- Shaft of a small outrunner that drives a 3-inch propeller at 40,000 rpm.
- Datum: lower face of the lower bearing, z = 0, z up.
- Bearings: 2 mm bore, at z = 0 to 2 and z = 6.4 to 8.4; the inner rings are 2.7 mm across.
- Rotor cap: 2 mm bore, from z = 8.7 to 11, fixed to the shaft. It must not touch the bearing's outer ring.
- Propeller: 1.5 mm bore, sits on the cap at z = 11. Its own screws take the torque.
- Below the lower bearing: a 0.3 mm washer and a standard 1.5 mm retaining clip keep the rotor on. There is a recess 4.5 mm across and 3 mm deep.
- Loads: 3 N of thrust upward; blows on the propeller in crashes.
- 2,000 a year.

Fits of a few microns and crash blows call for a hard, ground shaft. I turn it soft from 420 stainless, with collar and clip groove in one chucking, then harden it and grind the fits.

One nominal 2 mm diameter does two jobs. In the bearings it is 1.995 mm, and slides. In the cap it is 2.012 mm, a press that the thin aluminium hub still bears.

Between them a collar, 2.6 mm across and 0.3 mm thick, stops the cap and rests on the upper bearing. It is smaller than the inner ring, so it rubs on nothing that stands still.

Above the cap a 1.5 mm stud rises 3.6 mm to centre the propeller. Thrust goes down the shaft to the clip, in a groove 0.45 mm wide and 1.5 mm across at its floor. The lower end stops at z = -1.35, well inside the recess.

The part in OpenSCAD (millimetres):

```openscad
// Motor shaft.

$fn = 96;

TUBE_H = 8.4;
WASHER_T = 0.3;         // nominal: picked in steps of 0.05 for an end play of 0.03 to 0.08
COLLAR_D = 2.6;         // the cap is pressed home against it, and it bears on the upper bearing
COLLAR_T = 0.3;
GROOVE_D = 1.5;
GROOVE_W = 0.45;
BELL_TOP = 11;
BELL_CEILING = TUBE_H + COLLAR_T;
SHAFT_D = 2;
PROP_SHAFT_D = 1.5;
SHAFT_TOP = 14.6;
SHAFT_PRESS = 0.012;    // a tighter press would yield the cap's hub
SHAFT_END_L = 0.6;
JOURNAL_D = SHAFT_D - 0.005;    // slides into the bearings
SHAFT_BOTTOM = -(WASHER_T + GROOVE_W + SHAFT_END_L);
LEAD_IN = 0.1;

module shaft() {
    journal_r = JOURNAL_D / 2;
    press_r = (SHAFT_D + SHAFT_PRESS) / 2;
    prop_r = PROP_SHAFT_D / 2;

    rotate_extrude()
        polygon([
            [0, SHAFT_BOTTOM],
            [journal_r - LEAD_IN, SHAFT_BOTTOM],
            [journal_r, SHAFT_BOTTOM + LEAD_IN],
            // groove
            [journal_r, -WASHER_T - GROOVE_W],
            [GROOVE_D / 2, -WASHER_T - GROOVE_W],
            [GROOVE_D / 2, -WASHER_T],
            [journal_r, -WASHER_T],
            // collar
            [journal_r, TUBE_H],
            [COLLAR_D / 2, TUBE_H],
            [COLLAR_D / 2, BELL_CEILING],
            // press fit in the bell
            [press_r, BELL_CEILING],
            [press_r, BELL_TOP - LEAD_IN],
            [press_r - LEAD_IN, BELL_TOP],
            // propeller shaft
            [prop_r, BELL_TOP],
            [prop_r, SHAFT_TOP - LEAD_IN],
            [prop_r - LEAD_IN, SHAFT_TOP],
            [0, SHAFT_TOP]
        ]);
}

shaft();
```
